- The operator winds a boiler drain valve open and shut with this part, once a day, often in wet gloves.
- Datum: the shoulder on the valve's stem that the wheel sits on; up the stem is positive.
- Stem: 22.2 mm below the shoulder. Above it a 15.9 mm square runs to 13.5 mm, corners trimmed to 21 mm diameter. An M14 thread starts at 17.5 mm.
- Fastening above: a 0.8 mm plate of 40 mm diameter and a nut with a 29.9 mm flange, tightened to 20 N m.
- Below: a packing nut, 63.5 mm over corners, top at −27.5 mm.
- Pipe: 60.3 mm outside, its axis crossing the stem's at 45°, 277.5 mm below the datum. Leave 75 mm for the hand.
- Room: 200 mm across, up to +45 mm.
- Load: 36 N m.
- 3,000 a year, in a damp boiler room.

The wheel needs a tough, cheap material with an open shape, so I sand cast it in ductile iron, broach the square and paint it red against rust.

The rim is 168 mm across. Gripped at about 80 mm radius, 36 N m is a pull of 450 N, about as much as a hard two-handed heave. Twelve arches with scallops between them give wet gloves something to push on. Four spokes, 15 mm wide, join the rim's inner ring to the hub.

The hub is 45 mm across and 17.5 mm high. It stands 4 mm above the stem's square, so the nut pulls the hub down on the shoulder and doesn't bottom on the square. The hole is 16 mm, 0.1 mm over the square.

The rim's underside lies at +7 mm, which leaves about 112 mm to the pipe. The hub tapers both ways from the parting line, and the arches have draft, so the pattern draws.

CAD program (CadQuery, mm):

```python
"""Handwheel. Heights count from the rim's underside, 7 mm above the stem's shoulder."""

import math
import cadquery as cq

EDGE = 0.5
CAST_R = 2
SQUARE = 15.9
SQUARE_PLAY = 0.1
ARCHES = 12
ARCH_WIDE = 12
ARCH_ROUND = 3
ARCH_DRAFT = 2
ARCH_TOP = [(84, 0), (83.5, 10), (80, 20.5), (73, 28), (64, 31), (55, 28), (47.5, 20.5), (44, 11), (43, 0)]
ARCH_UNDER = [(49, 0), (51, 10), (55, 18.5), (62, 22.5), (69, 18.5), (72, 10), (73, 0)]
WINDOW, WINDOW_TOP = [(38, 20.5, 2.8), (90, 8, 5)], 40  # radius, height of the sill, corner radius
SCALLOP_AT, SCALLOP_R = 79, 40
HUB_D, HUB_UNDER, HUB_DRAFT = 45, 7, 10
HUB_TOP, SPOKES, SPOKE_WIDE, SPOKE_HIGH = 10.5, 4, 15, 9


def section(*points):
    """Half of a round piece's section, through (diameter, height) corners and back along the axis."""
    corners = [(0, points[0][1]), *[(d / 2, z) for d, z in points], (0, points[-1][1])]
    return cq.Workplane("XZ").polyline(corners).close()


def hub_d(z):
    """The hub is widest at the parting line, just above the rim's rounded underside."""
    return HUB_D - 2 * abs(z - CAST_R) * math.tan(math.radians(HUB_DRAFT))


half, lean = math.pi / ARCHES, WINDOW_TOP * math.tan(math.radians(ARCH_DRAFT))

# the window and the scallop between two arches
windows = []
for r, sill, corner in WINDOW:
    side = r * math.tan(half) - ARCH_WIDE / 2 / math.cos(half) - lean / 3
    window = (
        cq.Sketch()
        .polygon([
            (-side, sill),
            (side, sill),
            (side + lean, WINDOW_TOP),
            (-side - lean, WINDOW_TOP),
            (-side, sill),
        ])
        .vertices("<Y")
        .fillet(corner)
    )
    windows.append(window.moved(cq.Location(cq.Vector(0, 0, r))))
scallop = cq.Solid.makeCone(
    SCALLOP_R, SCALLOP_R + lean, WINDOW_TOP, cq.Vector(SCALLOP_AT + SCALLOP_R, 0, -1), cq.Vector(0, 0, 1)
)
gap = cq.Workplane("YZ").placeSketch(*windows).loft(ruled=True).union(cq.Workplane(obj=scallop))
gaps = cq.Workplane().polarArray(0, 180 / ARCHES, 360, ARCHES).eachpoint(gap.val())

spoke = (
    cq.Workplane("YZ", origin=(HUB_D / 4, 0, 0))
    .moveTo(SPOKE_WIDE / 2, CAST_R)
    .ellipseArc(SPOKE_WIDE / 2, SPOKE_HIGH - CAST_R, 0, 180)
    .ellipseArc(SPOKE_WIDE / 2, CAST_R - EDGE, 180, 360)
    .close()
    .extrude((ARCH_UNDER[0][0] + ARCH_TOP[-1][0]) / 2 + 0.5 - HUB_D / 4)
)
spokes = cq.Workplane().polarArray(0, 0, 360, SPOKES).eachpoint(spoke.val())

hub = (
    section(*[(hub_d(z), z) for z in (-HUB_UNDER, CAST_R, HUB_TOP)])
    .revolve(360, (0, 0, 0), (0, 1, 0))
    .edges("<Z")
    .fillet(CAST_R)
)

wheel = (
    cq.Workplane("XZ")
    .spline(ARCH_TOP)
    .lineTo(*ARCH_UNDER[0])
    .spline(ARCH_UNDER[1:], includeCurrent=True)
    .close()
    .revolve(360, (0, 0, 0), (0, 1, 0))
    .cut(gaps)
)

# round the rims of the openings, but not the seam of the revolved faces at y = 0
wheel = (
    wheel.faces("%REVOLUTION")
    .edges()
    .filter(lambda e: e.Center().z > 1 and abs(e.Center().y) > 1)
    .fillet(ARCH_ROUND)
    .clean()
)
wheel = wheel.edges().filter(lambda e: abs(e.Center().z) < 0.1).fillet(CAST_R).clean()

wheel = wheel.union(hub).union(spokes)

result = wheel.cut(cq.Workplane().box(SQUARE + SQUARE_PLAY, SQUARE + SQUARE_PLAY, 4 * HUB_TOP))
```
